This part closes the valve bore of an air tool from below, against 6 bar, and supports the moving stem and its spring. Heights in mm, upwards from the flat face around the bore.
- Bore: 11 mm across for the first 2 mm, then M10 × 1 up to 9. The flat is 13.5 mm across.
- Seal: 8.5 × 1.5 O-ring in the 11 mm mouth.
- Stem: its round foot, 6.9 mm across, needs guiding. The foot's end is at 5.2 when shut and goes down 4.8.
- Spring: 5 mm outside, standing inside the foot. Its lower end belongs at −0.5 and presses with up to 14 N.
- An air hole crosses the bore from 9.5 upwards and must stay open.
- At most 4 mm may stand out below the flat.
- It must come out with a common hand tool for service. Yearly need: 6,000.

The cap is a small screw with a stepped pocket, so I turn it from free-cutting steel 11SMnPb30 and blacken it.

The pocket is 7 mm wide and gives the 6.9 mm foot 0.1 mm of play. It reaches down to the flat, so the foot still has 0.4 mm below it at full travel. A 5.3 mm hole goes 0.5 mm deeper and centres the spring.

The shank rises 7.5 mm, short of the air hole. Below the thread a neck of 8.6 mm faces the 11 mm mouth. That gap of 1.2 mm squeezes the 1.5 mm O-ring by 20%. The wall between neck and pocket is only 0.8 mm, so the cap must be tightened gently; the air pushes with no more than 95 mm² × 0.6 MPa = 57 N.

A 13 mm flange, 3 mm thick, stops on the flat. Its slot, 1.6 mm wide and 1.5 mm deep, takes a screwdriver and leaves 1 mm under the spring hole.

The part in CadQuery (millimetres):

```python
"""Valve cap. Up is +X, from the flange's outer face; the flat around the bore is at X = 3.
SPOT_Z (that flat) and VALVE_SPRING_Z (the spring's lower end) are heights from the tool's axis."""

import cadquery as cq

THREAD_LEAD, EDGE = 0.7, 0.4  # chamfers
SPOT_Z = -14.5
GLAND_DEPTH = 2
SPRING_HOLE = 5.3
VALVE_SPRING_Z = -15
PLUG_THREAD, PLUG_SHANK, PLUG_D, PLUG_H, PLUG_NECK, POCKET_D = 10, 7.5, 13, 3, 8.6, 7  # M10 x 1
SLOT_W = 1.6
SLOT_DEPTH = 1.5
PLUG_L = PLUG_H + PLUG_SHANK

neck = PLUG_H + GLAND_DEPTH
cap = (
    cq.Workplane("XY")
    .polyline([
        (0, 0),
        (0, PLUG_D / 2 - EDGE),
        (EDGE, PLUG_D / 2),
        (PLUG_H, PLUG_D / 2),
        (PLUG_H, PLUG_NECK / 2),
        (neck, PLUG_NECK / 2),
        (neck, PLUG_THREAD / 2),
        (PLUG_L - THREAD_LEAD, PLUG_THREAD / 2),
        (PLUG_L, PLUG_THREAD / 2 - THREAD_LEAD),
        (PLUG_L, 0),
    ])
    .close()
    .revolve(360, (0, 0, 0), (1, 0, 0))
    .faces(">X").workplane(origin=(0, 0, 0))
    .cskHole(POCKET_D, POCKET_D + EDGE, 90, depth=PLUG_SHANK)
    .faces(">X").workplane(origin=(0, 0, 0))
    .hole(SPRING_HOLE, PLUG_SHANK + SPOT_Z - VALVE_SPRING_Z)
    .cut(cq.Workplane("XY").box(2 * SLOT_DEPTH, 2 * PLUG_D, SLOT_W))
)

result = cap
```
